A toy robot's upper arm is a hollow white shell in two halves, front and back. This is the back half of the left arm. Together the halves must grip the shoulder's blade and trap the elbow.

Datum: the arm's centre at the shoulder; x outward, y back, z up. The halves meet at y = 0.

- The shoulder enters from the inner side on an axis that falls outward by 10 degrees: a 17 mm drum that ends 8 mm before the datum, then a flat blade 3.6 mm thick and 14.4 mm high, centred on y = 0, that ends 8 mm beyond it. A 5.6 mm eye through the blade at the datum passes the front half's upper boss.
- The elbow's neck, 14 by 14 mm, leaves at the bottom. Its flange, 20 mm front to back, starts at z = -41.5.
- The forearm's hub, 25 mm across, turns about z = -57.
- The front half has screw bosses for 2.6 mm tapping screws at x = 0: one ends at y = 3, z = 0, the other at y = 0, z = -31.
- A child may pull with 20 N at the fingers, 158 mm below the shoulder.
- No screws may show from the front. 100,000 a year.

The pull decides the inside: 20 N at 158 mm is 3.2 N m, and it tries to twist the blade out of the shell. Two channel-shaped ribs therefore stand on the blade's face, and each bears near its upper and lower edges. With the front half's support 12 mm away across the blade, each side takes about 260 N. On some 15 mm² of rib end that is 17 MPa, which ABS bears.

The shell is an injection moulded egg with 2 mm walls, which draws straight backward. Its bottom ends at z = -44, half a millimetre above the forearm's hub. A half-opening there closes round the elbow's neck, and the flange rests inside.

Two pillars take the screws from the back. Each has a socket that centres it on the front half's boss, 2 mm of plastic under the screw head, and a deep well that hides the head.

The model, in build123d:

```python
"""Left upper arm back."""

from functools import cache
from math import atan2, cos, hypot, radians, tan
from build123d import *

SPLAY = 10  # the arms hang outward by this angle
WALL = 2
DRAFT = 1  # of pillars, wells and the elbow's opening; the ribs have 0.55
LEAN = 0.035  # of the skins at their seams: 2 degrees
SEAM = 0.02  # each rim stops short of the parting, so that the screws draw the pillars tight
CLEAR = 2.8
BOSS_D, TOWER_D, WELL_D, SEAT = 5.4, 8.4, 5.4, 2
ARM = [(-44, -14, 15, 14.5, 14.5), (-22, -20, 19, 20, 20.5), (-9, -21.5, 20, 21, 22), (5, -18.5, 17.5, 19.3, 19.3), (13, -14, 14, 14.5, 14.5),
       (18, -8, 9, 8.5, 8.5), (20, -2, 3, 2.5, 2.5)]
X, Y, Z = Vector(1, 0, 0), Vector(0, 1, 0), Vector(0, 0, 1)
FRONT = Plane.XZ
CUT = Mode.SUBTRACT
BOTH = (1, -1)


def taper(length, draft=DRAFT):
    """What a diameter loses over that length."""
    return 2 * abs(length) * tan(radians(draft))


def ring(at, way, *profile):
    """A closed profile of (diameter, height), revolved about the line from at along way."""
    face = Face(Wire.make_polygon([(d / 2, 0, h) for d, h in profile]))
    return Solid.revolve(face, 360, Axis.Z).moved(Plane(at, z_dir=way).location)


def turned(at, way, *profile):
    return ring(at, way, (0, profile[0][1]), *profile, (0, profile[-1][1]))


def peg(at, way, d, length, draft=DRAFT):
    """A round feature that narrows by its draft; a negative draft widens it."""
    return turned(at, way, (d, 0), (d - 2 * length * tan(radians(draft)), length))


def outline(corners, inset=0, height=0):
    """A closed line through corners (u, v) or (u, v, radius), set in by inset."""
    points = [Vector(c[0], c[1], height) for c in corners]
    hand = 1 if sum(a.cross(b).Z for a, b in zip(points, points[1:] + points[:1])) > 0 else -1
    bends = []
    for k, p in enumerate(points):
        come, go = (p - points[k - 1]).normalized(), (points[(k + 1) % len(points)] - p).normalized()
        turn = atan2(come.cross(go).Z, come.dot(go))
        p += Z.cross(come + go) * (hand * inset / (1 + come.dot(go)))
        if len(corners[k]) > 2 and corners[k][2]:
            r = max(corners[k][2] - inset * hand * (1 if turn > 0 else -1), 0.2)
            run = r * tan(abs(turn) / 2)
            bends.append((p - come * run, p + (go - come).normalized() * (r / cos(turn / 2) - r), p + go * run))
        else:
            bends.append((p,))
    edges = []
    for bend, following in zip(bends, bends[1:] + bends[:1]):
        if len(bend) > 1:
            edges.append(Edge.make_three_point_arc(*bend))
        edges.append(Edge.make_line(bend[-1], following[0]))
    return Wire(edges)


def stepped(plane, corners, *levels):
    """A loft of one outline through levels of (height, inset)."""
    return Solid.make_loft([outline(corners, inset, h) for h, inset in levels], ruled=True).moved(plane.location)


def prism(plane, corners, start, end, draft=DRAFT, inset=0):
    """An outline extruded from start to end, narrowing by its draft."""
    return stepped(plane, corners, (start, inset), (end, inset + abs(end - start) * tan(radians(draft))))


def spindle(plane, corners, low, high, draft=DRAFT, inset=0):
    """An outline extruded both ways from the parting, with draft toward each end."""
    return stepped(plane, corners, (low, inset + taper(low, draft) / 2), (0, inset), (high, inset + taper(high, draft) / 2))


def oblong(u0, u1, v0, v1, r=0):
    return [(u0, v0, r), (u1, v0, r), (u1, v1, r), (u0, v1, r)]


def brick(x0, x1, y0, y1, z0, z1):
    return Solid.make_box(abs(x1 - x0), abs(y1 - y0), abs(z1 - z0), Plane((min(x0, x1), min(y0, y1), min(z0, z1))))


def behind(way, at=(0, 0, 0), gap=SEAM):
    """All that lies behind a parting, for the half that faces along way."""
    plane = Plane(Vector(at) + way.normalized() * gap, z_dir=way)
    return brick(-200, 200, -200, 200, -100, 0).moved(plane.location)


def tower(at, way, length=50):
    """The pillar that a screw passes through along way; its socket centres the boss that it meets at at."""
    return turned(at, way, (TOWER_D + taper(length), -length), (TOWER_D, 1), (BOSS_D + 0.5, 1), (BOSS_D + 0.2, 0))


def well(at, way, length=60):
    return turned(at, way, (WELL_D + taper(length), -length), (WELL_D, -SEAT), (CLEAR + 0.1, -SEAT), (CLEAR, 0.5))


def hollow(outside, inside):
    with BuildPart() as shell:
        add(outside)
        add(inside, mode=CUT)
    return shell.part


def rounded(row, full=0.62):
    """A full oval of four arcs, each with two handles."""
    place, v0, v1, low, high = row
    mid, half, sides = (v0 + v1) / 2, (v1 - v0) / 2, []
    for depth in (high, -low):
        lean = abs(depth) * full * LEAN
        points = [(0, v0), (depth * full, v0 + lean), (depth, mid - half * full), (depth, mid), (depth, mid + half * full), (depth * full, v1 - lean), (0, v1)]
        sides.append([Vector(u, v, place) for u, v in points])
    return sides[0][:-1] + sides[1][:0:-1], 3


def eased(rows, creases):
    """The rows with two handle rows between each pair, on curves that never overshoot and that break at the creases."""
    size = max(map(len, rows))
    rows = [(*r, *[0] * (size - len(r))) for r in rows]
    steps = [hypot(b[0] - a[0], max(abs(q - p) for p, q in zip(a[1:5], b[1:5]))) for a, b in zip(rows, rows[1:])]
    rates = [[(q - p) / h for p, q in zip(a, b)] for a, b, h in zip(rows, rows[1:], steps)]

    def slope(k, span):
        if k in (0, len(rows) - 1) or rows[k][0] in creases:
            other = 2 * span + 1 - k
            return rates[span] if other in (0, len(rows) - 1) or rows[other][0] in creases else [1.5 * r - s / 2 for r, s in zip(rates[span], slope(other, span))]
        return [(p + q) / 2 if i == 0 else 2 * p * q / (p + q) if p * q > 0 else 0 for i, (p, q) in enumerate(zip(rates[k - 1], rates[k]))]

    out = [rows[0]]
    for k, h in enumerate(steps):
        out += [[v + s * h / 3 for v, s in zip(rows[k], slope(k, k))], [v - s * h / 3 for v, s in zip(rows[k + 1], slope(k + 1, k))], rows[k + 1]]
    return out


def skin(rows, section, wall=0, axes="xyz", creases=(), ends=(LEAN, LEAN), rake=(0, 0), **shape):
    """A solid lofted through the rows, less wall all round. axes: those of the pull, the seam and the loft.
    ends: how each end falls away from the seam; rake: the seam's slope, and the place where it crosses the axis."""
    cuts = [section(r, **shape) for r in eased(rows, creases)]
    net, arc = [c[0] for c in cuts], cuts[0][1]
    n, m = len(net), len(net[0])
    for i in range(3):
        net[i] = [p + Z * (abs(p.X) * ends[0] * (1 - i / 3)) for p in net[i]]
        net[-1 - i] = [p - Z * (abs(p.X) * ends[1] * (1 - i / 3)) for p in net[-1 - i]]

    def set_in(i, j):
        p, normals = net[i][j], []
        for di in (d for d in BOTH if 0 <= i + d < n):
            normals += [((net[i + di][j] - p).cross(net[i][(j + dj) % m] - p) * (di * dj)).normalized() for dj in BOTH]
        end = 0 if i == 0 else 1 if i == n - 1 else None
        if end is not None:
            normals += [Vector(-ends[end] * (p.X > 0 or -(p.X < 0)), 0, 1 - 2 * end).normalized()] * 2
        mean = sum(normals, Vector()).normalized()
        a, b, c = (sum((v * v.dot(e) for v in normals), e * 0.02) for e in (X, Y, Z))
        aim = (sum(normals, Vector()) + mean * 0.02) * wall
        q = p + Vector(aim.dot(b.cross(c)), aim.dot(c.cross(a)), aim.dot(a.cross(b))) / a.dot(b.cross(c))
        u = 0 if any(ends) and j in (0, m // 2) else q.X
        return Vector(u, q.Y, q.Z if end is None else rows[-end][0] + (1 - 2 * end) * (wall * hypot(1, ends[end]) + abs(u) * ends[end]))

    net = [[set_in(i, j) for j in range(m)] for i in range(n)] if wall else net
    net = [[Vector(*((p.X - rake[0] * (p.Z - rake[1]), p.Y, p.Z)[axes.index(e)] for e in "xyz")) for p in row + row[:1]] for row in net]
    faces = [Face.make_bezier_surface([row[j:j + arc + 1] for row in net[i:i + 4]]) for i in range(0, n - 1, 3) for j in range(0, m, arc)]
    for row, fall in zip((net[0], net[-1]), ends):
        edges = [Edge.make_bezier(*row[j:j + arc + 1]) for j in range(0, m, arc)]
        ridge, half = Edge.make_line(row[0], row[m // 2]), len(edges) // 2
        faces += [Face(Wire([*part, ridge])) for part in (edges[:half], edges[half:])] if fall else [Face(Wire(edges))]
    return Solid(Shell(faces)).fix()


@cache
def arm_skin(wall=0):
    return skin(ARM, rounded, wall, "yxz")


DRUM_D = 17


def flipped(corners, s):
    return [(s * c[0], *c[1:]) for c in corners]


SHOULDER_FRAME = Rot(0, SPLAY, 0)  # the shoulder's axis as the splayed arm sees it
ARM_SCREWS = [(0, 3, 0), (0, 0, -31)]
BLADE_T = 3.6
TONGUE = 7


@cache
def arm_room():
    with BuildPart() as room:
        add(arm_skin(WALL))
        add(peg((-26, 0, 0), X, DRUM_D + 0.2, 14, 0).moved(SHOULDER_FRAME))
        add(spindle(FRONT, oblong(-TONGUE - 0.15, TONGUE + 0.15, -46, -40), -7.1, 7.1))
    return room.part


def blade_ribs(way):
    """Two channel-shaped ribs that bear on the blade's face, near its upper and lower edges."""
    channel = [(3.2, 5), (6.1, 5), (6.1, -5), (3.2, -5), (3.2, -7.2), (7.7, -7.2), (7.7, 7.2), (3.2, 7.2)]
    return [prism(FRONT, flipped(channel, s), -way * 22, -way * BLADE_T / 2, 0.55).moved(SHOULDER_FRAME) for s in BOTH]


@cache
def upper_arm_back():
    with BuildPart() as outside:
        add(arm_skin())
        add([well(p, -Y) for p in ARM_SCREWS], mode=CUT)
    with BuildPart() as inside:
        add(arm_room())
        add(behind(Y))
        add([tower(p, -Y) for p in ARM_SCREWS] + blade_ribs(1), mode=CUT)
    return outside.part, inside.part


@cache
def make_left_upper_arm_back():
    return hollow(*upper_arm_back())


result = make_left_upper_arm_back()
```
